A small gearbox under the nose of a radio-driven cooler has to push the tie bar from side to side. Please design the crank between them.

It turns about an upright axis, 45 degrees each way. Heights are from the floor. The gearbox's hub has a 10.1 mm bore from 176 to 214.7, with a 4.1 mm cross hole at 183 that runs across the vehicle. Above it the case has a 10.2 mm blind bore that ends at 236.5.

The tie bar carries a fore-and-aft slot, 10.3 mm wide, lined with nylon between 133.7 and 138.8. The crank must meet it 40 mm ahead of the axis when the wheels are straight, and the slot must not jump off on rough ground. Keep everything above 80.

A slipping clutch limits the torque to about 5.5 N m. Spray and mud. 2,000 a year.

Both neighbours fit a 10 mm round, so one bent bar does the whole job with no welds. The shaft reaches up to 236, just short of the blind bore's end, and is bolted through the hub at 183.

The slot pushes sideways, so at full lock its lever is only 28 mm and 5.5 N m becomes 194 N. The weakest section is the bolt hole, 47 mm above the slot: 9.1 N m on about 39 mm³ gives at most 234 MPa, even if the hub helps with nothing. S355 stands that.

The crank's arm lies at 158. With bends of 15 mm radius, the shaft is straight down to 173, clear of the hub, and the front leg is straight from 143 to about 130, which covers the slot's lining. Below that the bar slants rearward for a 47 mm tail. A jolt cannot shake the slot off it, yet the tie bar can still be hooked on at assembly. Zinc plating keeps off the rust.

The model, in build123d:

```python
"""Steering rod."""

import math
from build123d import *

TUNNEL_Z = 240
RIVET_FLANGE = 1
ROD_D = 10
ROD_BEND = 15
CRANK_R = 40
ROD_X, ROD_TOP, CRANK_Z, TAIL_Z, TAIL_BEND, TAIL_L = 164, 236, 158, 123, 53, 47
STEER_BOLT_Z = 56
STEER_BOLT_HOLE = 4.1


def polar(r, angle):
    return r * math.cos(math.radians(angle)), r * math.sin(math.radians(angle))


STEER_PLACE = Plane((ROD_X, 0, TUNNEL_Z - RIVET_FLANGE), x_dir=(-1, 0, 0), z_dir=(0, 0, -1))


def cross_holes(*holes):
    return [Solid.make_cylinder(d / 2, 40, Plane(at, z_dir=along).offset(-20)) for at, along, d in holes]


def bent_rod(d, corners, radius):
    with BuildPart() as bent:
        with BuildLine() as path:
            FilletPolyline(*corners, radius=radius)
        with BuildSketch(Plane(corners[0], z_dir=Vector(corners[1]) - Vector(corners[0]))):
            Circle(d / 2)
        sweep(path=path.line)
        chamfer([face.edge() for face in bent.faces().filter_by(GeomType.PLANE)], 0.5)
    return bent.part


def steering_rod_corners():
    """From the top of the shaft, through the crank, to the end of the tail that keeps it in its slot."""
    down, back = polar(TAIL_L, TAIL_BEND)
    return [(0, 0, ROD_TOP), (0, 0, CRANK_Z), (-CRANK_R, 0, CRANK_Z), (-CRANK_R, 0, TAIL_Z), (back - CRANK_R, 0, TAIL_Z - down)]


STEER_BOLT_HEIGHT = STEER_PLACE.origin.Z - STEER_BOLT_Z

with BuildPart() as crank:
    add(bent_rod(ROD_D, steering_rod_corners(), ROD_BEND))
    add(cross_holes(((0, 0, STEER_BOLT_HEIGHT), (0, 1, 0), STEER_BOLT_HOLE)), mode=Mode.SUBTRACT)

result = crank.part
```
